One layer of the toothed inner core of a servo motor's stator. Radii are from the motor's axis.

- Twelve teeth at 30°. Ready-wound bobbins slide on from outside; afterwards a separate yoke ring is pressed over the tooth ends.
- Bobbin: opening 12.04 mm wide at its outer end, lying between radius 40.7 and 52.7.
- Yoke: a seat for each tooth, 12.04 mm wide, with its floor at radius 53.7.
- Rotor: 76 mm in diameter, eight poles, to run with a 1 mm air gap.
- The field alternates at up to 200 Hz. Cogging must stay below 2% of 7.16 N m.
- Peak torque of 21.6 N m is shared by the teeth.
- 150 layers make a core 75 mm long: 3,000,000 a year.

Since the bobbins arrive from outside, the slots can be closed toward the rotor. Bridges 0.8 mm thick join the tooth tips at the 78 mm bore. They keep the twelve teeth in one piece and remove the slot mouths that cause cogging. Being thin, they saturate and leak only a limited part of the flux.

The teeth have parallel flanks 12 mm apart, which leaves 0.04 mm of play in the bobbin. A 0.6 mm shoulder on each side at radius 40.7 stops it. The tooth ends reach radius 53.72, so they press on the floors of the yoke's seats by 0.02 mm and leave no gap there for the flux to cross. At peak torque each tooth takes 21.6 / 12 / 0.039 = 46 N, little for a section 12 mm wide and 75 mm long.

M400-50A sheet, 0.5 mm thick, limits eddy loss at 200 Hz. It is stamped in a progressive die from strip with bonding varnish, so the stack needs no rivets or welds.

CAD program (CadQuery, mm):

```python
"""Stator lamination."""

import math
import cadquery as cq

SHEET = 0.5
TEETH = 12
STATOR_BORE = 78
TOOTH_W = 12
TIP_Y = 40.7
TIP_SHOULDER = 0.6
YOKE_Y = 52.7
BRIDGE_T, BRIDGE_W = 0.8, 2  # bridges join the tooth tips to a star and close the slots: cogging is under 1% of the rated torque
TOOTH_SUNK = 1
TOOTH_TIGHT = 0.02


def polar(radius, degrees):
    return radius * math.cos(math.radians(degrees)), radius * math.sin(math.radians(degrees))


def repeated(corners, count, first=0):
    """The corners (x, y) of one sector, repeated round the axis."""
    turns = [polar(1, first + 360 * k / count) for k in range(count)]
    return [(x * c - y * s, x * s + y * c) for c, s in turns for x, y in corners]


HALF_TOOTH = 180 / TEETH
TOOTH_END = YOKE_Y + TOOTH_SUNK


def mirrored(side):
    """Corners on both sides of the x axis, from those on its +y side."""
    return [(x, -y) for x, y in side] + side[::-1]


def star_corners():
    """Twelve teeth with parallel flanks, open to the outside, so that wound bobbins slide on."""
    bridge = STATOR_BORE / 2 + BRIDGE_T
    tip = polar(bridge, HALF_TOOTH - math.degrees(math.asin(BRIDGE_W / 2 / bridge)))
    return repeated(mirrored([tip, (TIP_Y, TOOTH_W / 2 + TIP_SHOULDER), (TIP_Y, TOOTH_W / 2), (TOOTH_END + TOOTH_TIGHT, TOOTH_W / 2)]), TEETH)


def from_axis(edge):
    """Distance of an upright edge from the axis."""
    return math.hypot(edge.Center().x, edge.Center().y)


sheet = cq.Workplane("XY").polyline(star_corners()).close().extrude(SHEET)
sheet = sheet.edges("|Z").filter(lambda e: from_axis(e) < STATOR_BORE / 2 + BRIDGE_T + 0.1).fillet(0.3)
sheet = sheet.edges("|Z").filter(lambda e: from_axis(e) > YOKE_Y).fillet(0.4)

result = sheet.cut(cq.Workplane("XY").circle(STATOR_BORE / 2).extrude(SHEET))
```
